At the outer end of a mower's axle tube, 51 mm outside and 43 mm inside, this part holds the 6205 2RS bearing (sealed on both sides, 52 mm outside, 15 mm wide, inner ring 33.6 mm) that carries the track sprocket's shaft and locates it endways, with up to 5.5 kN across the axle. Measured outward from the tube's end, the bearing lies from 52 to 67 mm, a 10 mm mounting plate is welded round the part from 22 to 32 mm, and the sprocket's 54 mm hub turns from 75 mm on. The shaft inside the tube is 30 mm thick, mud gets everywhere, and we build 600 a year.

It joins a welded tube to a precise bearing seat, so I turn it from thick S235 tube, which welds well. An 8 mm spigot of 42.5 mm centres it in the axle tube. The bearing seat is 52 H7 with a 0.8 mm lead-in, and begins 20 mm beyond the mounting plate, to keep welding heat away from it. A shoulder stops the bearing on one side and a circlip in a 55 mm groove on the other, so the shaft is held both ways. The 36 mm bore behind the shoulder clears the shaft by 3 mm a side and the inner ring by 1.2. With 64 mm outside there are 6 mm of wall round the bearing and 4.5 at the groove. The end stops at 73 mm, 2 short of the sprocket's hub.

The model, in FreeCAD:

```python
"""Bearing cup."""

import FreeCAD as App
import Part
from FreeCAD import Vector

B6205 = (25, 52, 15, 33.6)
AXLE_TUBE_D, AXLE_TUBE_WALL = 51, 4
CUP_D, CUP_X, CUP_END, OUTER_BEARING_X = 64, 448, 521, 500


def turn(*profile):
    """Revolves a profile of (radius, z) about z."""
    points = [Vector(x, 0, z) for x, z in profile]
    face = Part.Face(Part.makePolygon(points + points[:1]))
    solid = face.revolve(Vector(0, 0, 0), Vector(0, 0, 1), 360)
    if solid.Volume < 0:
        solid.reverse()
    return solid


TUBE_SPIGOT = AXLE_TUBE_D / 2 - AXLE_TUBE_WALL - 0.25
CLIP_GROOVE = (27.5, OUTER_BEARING_X - CUP_X + B6205[2], 2.15)  # DIN 472 for a 52 bore: radius, place, width

shoulder, end, r, (groove, z, w) = OUTER_BEARING_X - CUP_X, CUP_END - CUP_X, B6205[1] / 2, CLIP_GROOVE
cup = turn((18, -8), (TUBE_SPIGOT - 1, -8), (TUBE_SPIGOT, -7), (TUBE_SPIGOT, 0), (CUP_D / 2 - 1, 0), (CUP_D / 2, 1), (CUP_D / 2, end), (r + 0.8, end), (r, end - 0.8), (r, shoulder), (18, shoulder))
cup = cup.cut(Part.makeCylinder(groove, w, Vector(0, 0, z)))

result = cup
Part.show(result)
```
